- Floor and both end walls of a duct robot's dust-tight hull. Side walls and lid are separate and take the track loads.
- Datum: x forward from the middle, y left, z up from the duct floor.
- Side walls: inner faces y ±90. Lid: underside z 105, with a foam strip at each end, 7 wide, 3 thick, squeezed to 2.
- Lid rails fill y 80 to 90 under the lid, to x ±155.
- M4-threaded bars: floor bars' underside z 53.5, threads x ±25 and ±62, y ±85; corner posts' outer faces x ±155.5, threads y ±85, z 61.5 and 88.5.
- Front: M10 lamp stud, flat on top, z 76; camera screws M3, y ±20, z 61; its plug needs 7.5 at z 62; 8 mm vent mesh at y -62, z 94.
- Rear: M10 studs, flat on top, y ±62, z 88.
- Below: when the robot is lifted, the suction nozzle hangs on the side walls and its two arms' toes, 9.4 wide, press up on the floor at x -72, y ±83. The floor bars end at x ±70.
- Dust and knocks. 150 a year.

The tub carries little more than lamps, cameras, knocks and the lifted nozzle's toes, so 1.5 mm sheet is enough. Even 50 N on a toe, 2 past a floor bar's end, bends the sheet to only 28 MPa, and 5052-H32 yields at 160 or more. 5052 bends at an inside radius of 1.5. One laser-cut blank makes floor and ends, which leaves no seam where they meet.

The sheet stops at y ±89.8, 0.2 short of each side wall, so the walls seat on the bars and not on the sheet's edge. That gap would let dust in, so the seams are bedded in sealant.

Each end wall turns inward at the top into a lip 10 wide. Its top lies at z 103, which leaves the foam its 2 mm. The lip ends at y ±79.5 to clear the lid rails. Beyond a 1.8 relief the wall runs on up to the lid. The relief is open through the wall, with the lid rail's end 0.5 behind it, so it is filled with sealant before the lid goes on. The lips are bent before the end walls.

The M10 holes are D-shaped, so a lamp can't turn while its nut is tightened. The rear ones lie 13.5 below the lip, which leaves room for a socket. A 3 mm hole, with the mesh behind it, lets the hull breathe.

The model, in OpenSCAD:

```openscad
// Hull tub.

$fn = 96;
eps = 0.01;

SIDES = [-1, 1];
CLEAR_3 = 3.4;  // clearance holes
CLEAR_4 = 4.5;
CLEAR_10 = 10.3;
SKIN_T = 1.5;  // the tub's sheet
THICK_T = 3;  // lid
HULL_END = 157;
HULL_SIDE = 90;  // inner face of a side wall
SKIN_SIDE = HULL_SIDE - 0.2;
FLOOR_Z = 52;
DECK_Z = 108;
CEILING_Z = DECK_Z - THICK_T;
// return flanges under the lid; the lid rails stand behind their reliefs
LIP_W = 10;
LIP_SIDE = 79.5;
LIP_GAP = 2;
RELIEF = 1.8;
BAR = 10;  // square frame bars
BAR_Y = HULL_SIDE - BAR / 2;
POST_Z = 75;
FLOOR_SCREWS_X = [-62, -25, 25, 62];
POST_END_SCREWS = [-13.5, 13.5];
VENT = [-62, 94];
VENT_D = 3;
FRONT_LAMP_Z = 76;
FRONT_CAMERA_Z = 61;
CAMERA_SCREWS_Y = 20;
CAMERA_LEAD_Z = 62;
CAMERA_LEAD_D = 7.5;  // passes the lead's JST ZH plug, as the M10 holes and nuts do
// rear lamp and camera; a socket passes under the lip onto their nuts
REAR_EYES_Y = 62;
REAR_EYES_Z = 88;
STUD_D = 10;
STUD_FLAT = 4.3;

lip_z = CEILING_Z - LIP_GAP;
height = CEILING_Z - FLOOR_Z;

module rounded_rectangle(w, h, r) {
    offset(r = r) square([w - 2 * r, h - 2 * r], center = true);
}

// A U section that stands on y = 0, with an inside radius of one thickness.
module channel(inside, height, thickness) {
    intersection() {
        difference() {
            translate([0, height])
                rounded_rectangle(inside + 2 * thickness, 2 * height, 2 * thickness);
            translate([0, height + thickness])
                rounded_rectangle(inside, 2 * height, thickness);
        }
        translate([-inside, -height]) square([2 * inside, 2 * height]);
    }
}

// The D of a lamp's or camera's stud, or of the larger hole that takes it.
module stud_section(d) {
    difference() {
        circle(d = d);
        translate([-d, STUD_FLAT + (d - STUD_D) / 2]) square([2 * d, d]);
    }
}

// The section of both return flanges, each with its bend into the end wall.
module lip_section() {
    difference() {
        rounded_rectangle(2 * HULL_END, 2 * LIP_W, 2 * SKIN_T);
        rounded_rectangle(2 * (HULL_END - SKIN_T), 2 * (LIP_W - SKIN_T), SKIN_T);
        translate([-1.5 * HULL_END, -2 * LIP_W]) square([3 * HULL_END, 2 * LIP_W]);
        square([2 * (HULL_END - LIP_W), 3 * LIP_W], center = true);
    }
}

// Extrudes a section drawn in y and z along x, from x0 to x1.
module along_x(x0, x1) {
    translate([x0, 0, 0]) rotate([90, 0, 90]) linear_extrude(x1 - x0) children();
}

difference() {
    union() {
        difference() {
            translate([0, 0, FLOOR_Z]) rotate([90, 0, 0])
                linear_extrude(2 * SKIN_SIDE, center = true)
                    channel(2 * (HULL_END - SKIN_T), height, SKIN_T);
            translate([-1.5 * HULL_END, -LIP_SIDE - RELIEF, lip_z - 3 * SKIN_T])
                cube([3 * HULL_END, 2 * (LIP_SIDE + RELIEF), height]);
        }
        translate([0, 0, lip_z - LIP_W]) rotate([90, 0, 0])
            linear_extrude(2 * LIP_SIDE, center = true) lip_section();
    }

    for (x = FLOOR_SCREWS_X, side = SIDES)
        translate([x, side * BAR_Y, FLOOR_Z - eps])
            cylinder(d = CLEAR_4, h = SKIN_T + 2 * eps);

    along_x(-HULL_END - eps, HULL_END + eps)
        for (side = SIDES, z = POST_END_SCREWS)
            translate([side * BAR_Y, POST_Z + z]) circle(d = CLEAR_4);

    // front wall
    along_x(0, HULL_END + eps) {
        translate([0, FRONT_LAMP_Z]) stud_section(CLEAR_10);
        translate([0, CAMERA_LEAD_Z]) circle(d = CAMERA_LEAD_D);
        for (side = SIDES)
            translate([side * CAMERA_SCREWS_Y, FRONT_CAMERA_Z]) circle(d = CLEAR_3);
        translate(VENT) circle(d = VENT_D);
    }

    // rear wall
    along_x(-HULL_END - eps, 0)
        for (side = SIDES)
            translate([side * REAR_EYES_Y, REAR_EYES_Z]) stud_section(CLEAR_10);
}
```
